Rotor shaft for a 0.12 kW flange motor, 20,000 a year. Positions in mm from the mounting face, positive into the motor.

- Driven hub: shaft end 15.862 to 15.875 across, ending at -52.3. Key 4.76 square, 38.1 long, centred at -28; seat 4.78 wide, 13.1 from its floor to the far side.
- Seal lips for 17 and 15 mm shafts: 1.5 to 8.5 and 146.5 to 153.5.
- Ball bearings: 17 bore, 10.5 to 22.5, held both ways; 15 bore, 132 to 143.
- Rotor core: bore 20 ±0.0065, from 55 to 105, shrunk on from the rear.
- Fan: bore of 14 from 156 to 170; from 158 on it is D-shaped, with the flat 5.8 from the axis.

Loads: 2.4 N m, 375 N sideways at -28, 350 N thrust inward. The rotor is finished between the shaft's ends.

The side load bends the shaft most at the front bearing. In the 16.5 mm relief under its rear edge the stress is 16.0 N m / 441 mm³ = 36 MPa, which plain C45 bears easily. It is turned from bar in two set-ups; keyseat and fan flat are milled, and the seats are ground between centres.

Diameters step up from both ends to a 21 mm collar between 22.5 and 55 mm, so every part slides on from its own side. The collar stops the front bearing and the core. The seal tracks are 16.9 and 14.9 mm, so the bearings pass them without scoring.

Inward thrust goes to a circlip in front of the bearing. Its 16.2 mm groove bears on about 18 mm², so 350 N makes 19 MPa.

The bearing seats are 17.01 and 15.01 mm, the core seat 20.03 ±0.0065, which is 0.017 to 0.043 tight. The ground shoulders have reliefs for the wheel. The front end also has an M5 thread behind its centre.

CAD program (build123d, mm):

```python
"""Shaft."""

from math import radians, tan
from build123d import *

END_D, TIP_X, SHOULDER_X = 15.875, -52.3, -4.7
KEY_L = 38.1
KEY_X = -28
KEYSEAT_W, KEYSEAT_L, KEYSEAT_FLOOR = 4.78, KEY_L + 0.2, 13.1 - END_D / 2
END_UNDER = 0.006
M5 = 5
FRONT_BEARING, FRONT_BEARING_X = (17, 40, 12), 10.5  # 6203
REAR_BEARING, REAR_BEARING_X = (15, 35, 11), 132  # 6202
FRONT_TRACK_D, REAR_TRACK_D = 16.9, 14.9  # h11 under the lips, so that the bearings pass without scoring
STACK_X = 55
STACK_L = 50
ROTOR_BORE = 20
COLLAR_D = 21
NECK_D = 19.5
BEARING_FIT = 0.01
CORE_FIT = 0.03
FAN_X, FLAT_X, FAN_SEAT_D, FAN_FLAT, FAN_HUB_L, TAIL_X = 156, 158, 14, 5.8, 14, 173
FRONT_GROOVE_D = 16.2
FAN_GROOVE_D = 13.4
GROOVE_W = 1.1
RELIEF = 0.5
FAN_CLIP_X = FAN_X + FAN_HUB_L + 0.1
CENTRE_D, END_TAP, TAIL_CENTRE_D = 8, 12.5, 4  # DIN 332, M5
FROM_FLOOR = (Align.CENTER, Align.CENTER, Align.MIN)


def slope(angle):
    return tan(radians(angle))


def turned(*outline):
    """The body that an outline of (radius, z) or (radius, z, corner radius) sweeps about z."""
    with BuildPart() as body:
        with BuildSketch(Plane.XZ) as section:
            Polygon(*[p[:2] for p in outline], align=None)
            for r, z, corner in (p for p in outline if len(p) == 3):
                fillet(section.vertices().sort_by_distance((r, z, 0))[0], corner)
        revolve(axis=Axis.Z)
    return body.part


def ring(bore, outside, height):
    return turned((bore / 2, 0), (outside / 2, 0), (outside / 2, height), (bore / 2, height))


def pin(d, length, draft):
    """A drafted boss or core pin that stands on z = 0, d across at its foot."""
    return Solid.make_cone(d / 2, d / 2 - length * slope(draft), length)


def facing(side, distance):
    """The plane at a distance from the shaft's axis that looks to +y (0) or is turned from there about z: its x along the shaft, its y across it."""
    out = Vector(0, 1, 0).rotate(Axis.Z, side)
    return Plane(out * distance, (0, 0, 1), out)


def shaft_outline(stock=0.0):
    """(radius, x) from tip to tail; stock is left on the seats that are ground."""
    end, front, core, rear = (d / 2 + stock for d in (END_D - END_UNDER, FRONT_BEARING[0] + BEARING_FIT, ROTOR_BORE + CORE_FIT, REAR_BEARING[0] + BEARING_FIT))
    front_track, rear_track, fan, collar, neck = FRONT_TRACK_D / 2 + stock, REAR_TRACK_D / 2 + stock, FAN_SEAT_D / 2, COLLAR_D / 2, NECK_D / 2
    collar_x, core_end, rear_end = FRONT_BEARING_X + FRONT_BEARING[2], STACK_X + STACK_L, REAR_BEARING_X + REAR_BEARING[2]
    return [(end - 0.8, TIP_X), (end, TIP_X + 0.8), (end, SHOULDER_X), (front_track, SHOULDER_X + 1.5), (front_track, FRONT_BEARING_X - GROOVE_W),
            (front, FRONT_BEARING_X), (front, collar_x), (collar, collar_x), (collar, STACK_X), (core, STACK_X), (core, core_end),
            (neck, core_end + 1.5), (neck, REAR_BEARING_X), (rear, REAR_BEARING_X), (rear, rear_end), (rear_track, rear_end + 0.5),
            (rear_track, FAN_X - 1.5), (fan, FAN_X), (fan, TAIL_X - 0.5), (fan - 0.5, TAIL_X)]


def shaft_grooves():
    """(diameter, x of the front flank): the circlips' grooves and the reliefs at the ground shoulders, from tip to tail."""
    return [(END_D - RELIEF, SHOULDER_X - GROOVE_W), (FRONT_GROOVE_D, FRONT_BEARING_X - GROOVE_W),
            (FRONT_BEARING[0] - RELIEF, FRONT_BEARING_X + FRONT_BEARING[2] - GROOVE_W), (ROTOR_BORE - RELIEF, STACK_X),
            (REAR_BEARING[0] - RELIEF, REAR_BEARING_X), (FAN_GROOVE_D, FAN_CLIP_X)]


with BuildPart() as shaft:
    add(turned((0, TIP_X), *shaft_outline(), (0, TAIL_X)))
    with Locations((0, 0, TIP_X)):
        add(pin(CENTRE_D, 3, 30), mode=Mode.SUBTRACT)
        Cylinder(M5 / 2, END_TAP, align=FROM_FLOOR, mode=Mode.SUBTRACT)
    add(turned((0, TAIL_X), (0, TAIL_X - TAIL_CENTRE_D / 2 / slope(30)), (TAIL_CENTRE_D / 2, TAIL_X)), mode=Mode.SUBTRACT)
    for d, x in shaft_grooves():
        with Locations((0, 0, x)):
            add(ring(d, 2 * d, GROOVE_W), mode=Mode.SUBTRACT)
    with BuildSketch(facing(0, KEYSEAT_FLOOR)):
        with Locations((KEY_X, 0)):
            SlotCenterToCenter(KEYSEAT_L, KEYSEAT_W)
    extrude(amount=END_D, mode=Mode.SUBTRACT)
    with Locations((0, FAN_FLAT, FLAT_X)):  # the flat that drives the fan; its shoulder stops it
        Box(FAN_SEAT_D, FAN_SEAT_D, TAIL_X - FAN_X, align=(Align.CENTER, Align.MIN, Align.MIN), mode=Mode.SUBTRACT)

result = shaft.part
```
